Each arm of a folding drone needs a click that holds it open and folded. Motor torque of 18 mN m tries to fold the open arm; I want at least twice that in hand.

The arm's hub is 12.4 mm in diameter. It has two notches about 110° apart, each 0.6 mm deep with a 2.55 mm radius. Your part sits beside it in a slot in the body. The slot's back face is 7.43 mm from the pivot axis. It supports the part only beyond 16 mm to one side of the pivot and beyond 7.5 mm to the other. The slot's ends are at 17.15 and 8.65 mm, and it gives 2.9 mm of room along the pivot.

It is dropped in by hand before the shell closes. The hub is plastic. Expect thousands of folds, outdoors, and 400,000 parts a year.

A strip supported at both ends can be spring and catch in one, with no fixing. I blank it from 301 spring strip, 0.5 mm thick and 2.7 mm wide, and form the nose in the same run. Stainless needs no coating.

The strip is 25.5 mm long. The nose has 40° flanks and an outer radius of 2.5 mm, which nests in the 2.55 mm notch. It stands 2.23 mm above the strip's back, so its free tip is 5.2 mm from the pivot axis. The notch floor is at 5.6 mm, leaving 0.4 mm of preload that keeps the arm from rattling.

Riding out of the notch adds 0.6 mm. After play and the give of the plastic I expect about 17 N there. That bends the strip by 17 x 16 x 7.5 / 23.5 = 87 N mm, or 770 MPa, so the strip must be bought hard. I estimate a hold of about 50 mN m, to be confirmed by test.

The part in build123d (millimetres):

```python
"""Detent leaf. A strip along x with its back on z = 0 and a nose at x = 0, toward +z. The arm's pivot axis runs along y at x = 0, z = 7.43"""

import math
from build123d import *

LEAF_ENDS = (-17, 8.5)
LEAF_WIDE = 2.7
LEAF_T = 0.5
LEAF_R = 2
LEAF_BEND = 40
LEAF_FLANK = 1.05


def both(half):
    """A whole outline from its right half."""
    return [*half, *((-p[0], *p[1:]) for p in half[::-1] if p[0])]


def corners(points):
    """Each corner with the directions in which the outline comes and goes."""
    spots = [Vector(p[0], p[1]) for p in points]
    return [(p, (p - spots[k - 1]).normalized(), (spots[(k + 1) % len(spots)] - p).normalized()) for k, p in enumerate(spots)]


def outline(points):
    """A face through corners (x, y, radius)."""
    turns = []
    for (p, a, b), (_, _, r, *_) in zip(corners(points), points):
        half = math.radians(a.get_angle(b)) / 2
        turns.append((p - a * r * math.tan(half), p + (b - a).normalized() * r * (1 / math.cos(half) - 1), p + b * r * math.tan(half)) if r else (p,))
    edges = []
    for turn, following in zip(turns, turns[1:] + turns[:1]):
        if len(turn) > 1:
            edges.append(Edge.make_three_point_arc(*turn))
        edges.append(Edge.make_line(turn[-1], following[0]))
    return Face(Wire(edges))


middle, bend = LEAF_R + LEAF_T / 2, math.radians(LEAF_BEND)
foot = middle * math.tan(bend / 2)
flank = foot + LEAF_FLANK + middle * math.tan(bend)
half, rise = flank * math.cos(bend), flank * math.sin(bend)
(start, end), skew, peak = LEAF_ENDS, LEAF_T / 2 * math.tan(bend / 2), LEAF_T / 2 / math.cos(bend)
back = both([(0, rise + LEAF_T / 2 - peak, LEAF_R), (half - skew, 0, LEAF_R + LEAF_T)])
face = both([(0, rise + LEAF_T / 2 + peak, LEAF_R + LEAF_T), (half + skew, LEAF_T, LEAF_R)])
profile = [(start, 0, 0), *sorted(back), (end, 0, 0), (end, LEAF_T, 0), *sorted(face, reverse=True), (start, LEAF_T, 0)]
with BuildPart() as leaf:
    extrude(outline(profile).moved(Plane.XZ.location), LEAF_WIDE / 2, both=True)

result = leaf.part
```
